An encoder rides on a motor's shaft end and has to be kept from turning, yet must follow the shaft's run-out of about 0.05 mm and small shifts along it without loading its bearings, which are only 18 mm across. The fixed side offers three M3 bosses on a 25 mm radius at 30, 150 and 270 degrees. The encoder offers two 5 mm pads with M2 threads at (13, -12.5) and (-13, 12.5) from the axis, in nearly the same plane. An 8 mm shaft passes through the middle, and the room is 58 mm across. It flexes at every turn, up to 3,000 rpm. The yearly need is 6,000.

Soft sideways, stiff in rotation and flat: that is a cross coupling cut from one sheet. Two leaves along x hang a floating bar in the outer rim, and two along y hang the encoder on the bar. Sideways movement bends one pair or the other, while torque only pulls and pushes the leaves along their length.

The leaves are 1.5 mm wide in 0.3 mm strip and 24 to 28 mm long between their roots. A pair gives 2 × 12EI/L³, 17 to 29 N/mm, so 0.05 mm of run-out puts at most about 1.5 N on the bearings. Across its 0.3 mm thickness the sheet is softer still, which takes up movement along the shaft.

Hard 301 strip stands the constant flexing, and one stroke of a compound die cuts all edges in true position. Corners have 0.6 mm radii, as cracks would start there. The bar widens to a hoop with a 14 mm hole round the shaft.

CAD program (FreeCAD, mm):

```python
"""Encoder spring. A cross coupling in one sheet: two leaves along x hang a floating bar in the rim, and two along y hang the encoder on the bar.
Each pair bends sideways, so it gives in every radial direction and along the shaft; torque only pulls or pushes them along their length."""

import FreeCAD as App
import Part
from FreeCAD import Vector
from math import atan2, cos, degrees, radians, sin, sqrt

CLEAR = {2: 2.2, 3: 3.4, 4: 4.5, 5: 5.5}               # ISO 273 clearance holes
TETHER_R = 25
TETHER_ANGLES = (30, 150, 270)
TETHER_T = 0.3
TETHER_RIM, TETHER_HOOP, TETHER_EYE = (25.7, 28.5), (7, 11), 3.3       # inner and outer radii
TETHER_CORNER, TETHER_LEAF, TETHER_BAR = (13, 18), 1.5, 5      # where two leaves meet the floating bar, and the widths
ENCODER_PADS = [(way * TETHER_CORNER[0], -way * 12.5) for way in (1, -1)]
ENCODER_PAD_D = 5
Z = Vector(0, 0, 1)


def polar(r, angle):
    return r * cos(radians(angle)), r * sin(radians(angle))


def circle_of(r, angles):
    return [polar(r, angle) for angle in angles]


def disc(r, centre=(0, 0), seam=0):
    """A disc of the sheet, with the seam of its side at the given angle."""
    centre = Vector(centre[0], centre[1], 0)
    return Part.makeCylinder(r, TETHER_T, centre).rotated(centre, Z, seam)


def slot(start, end, width):
    along = (end - start).normalize() * (width / 2)
    side = Vector(-along.y, along.x, 0)
    outline = [
        Part.LineSegment(start + side, end + side),
        Part.Arc(end + side, end + along, end - side),
        Part.LineSegment(end - side, start - side),
        Part.Arc(start - side, start - along, start + side),
    ]
    return Part.Face(Part.Wire([curve.toShape() for curve in outline])).extrude(Z * TETHER_T)


def is_corner(solid, edge):
    """True for an upright edge where two sides meet at an angle."""
    if abs(edge.Vertexes[0].Z - edge.Vertexes[-1].Z) < TETHER_T / 2:
        return False
    faces = [face for face in solid.Faces if any(edge.isSame(other) for other in face.Edges)]
    if len(faces) != 2:
        return False
    point = edge.CenterOfMass
    first, second = [face.normalAt(*face.Surface.parameter(point)) for face in faces]
    return abs(first.dot(second)) < 0.999


x, y = TETHER_CORNER
anchor = sqrt((sum(TETHER_RIM) / 2) ** 2 - y ** 2)

# the seams lie where another part of the sheet covers them
rim = disc(TETHER_RIM[1]).cut(disc(TETHER_RIM[0], seam=TETHER_ANGLES[0]))
hoop = disc(TETHER_HOOP[1], seam=degrees(atan2(y, x)))
bar = slot(Vector(-x, -y, 0), Vector(x, y, 0), TETHER_BAR)

pad = ENCODER_PADS[0]
half = [
    Part.makeBox(x + anchor, TETHER_LEAF, TETHER_T, Vector(-anchor, y - TETHER_LEAF / 2, 0)),
    Part.makeBox(TETHER_LEAF, y - pad[1], TETHER_T, Vector(x - TETHER_LEAF / 2, pad[1], 0)),
    disc(ENCODER_PAD_D / 2, pad, seam=90),
]
other_half = [shape.rotated(Vector(0, 0, 0), Z, 180) for shape in half]
eyes = [disc(TETHER_EYE, polar(TETHER_R, angle), seam=angle) for angle in TETHER_ANGLES]

spring = rim.multiFuse([hoop, bar] + half + other_half + eyes).removeSplitter()
spring = spring.makeFillet(0.6, [edge for edge in spring.Edges if is_corner(spring, edge)])

holes = [disc(TETHER_HOOP[0])]
for points, size in ((ENCODER_PADS, 2), (circle_of(TETHER_R, TETHER_ANGLES), 3)):
    holes += [disc(CLEAR[size] / 2, point) for point in points]
spring = spring.cut(holes)

result = spring
Part.show(result)
```
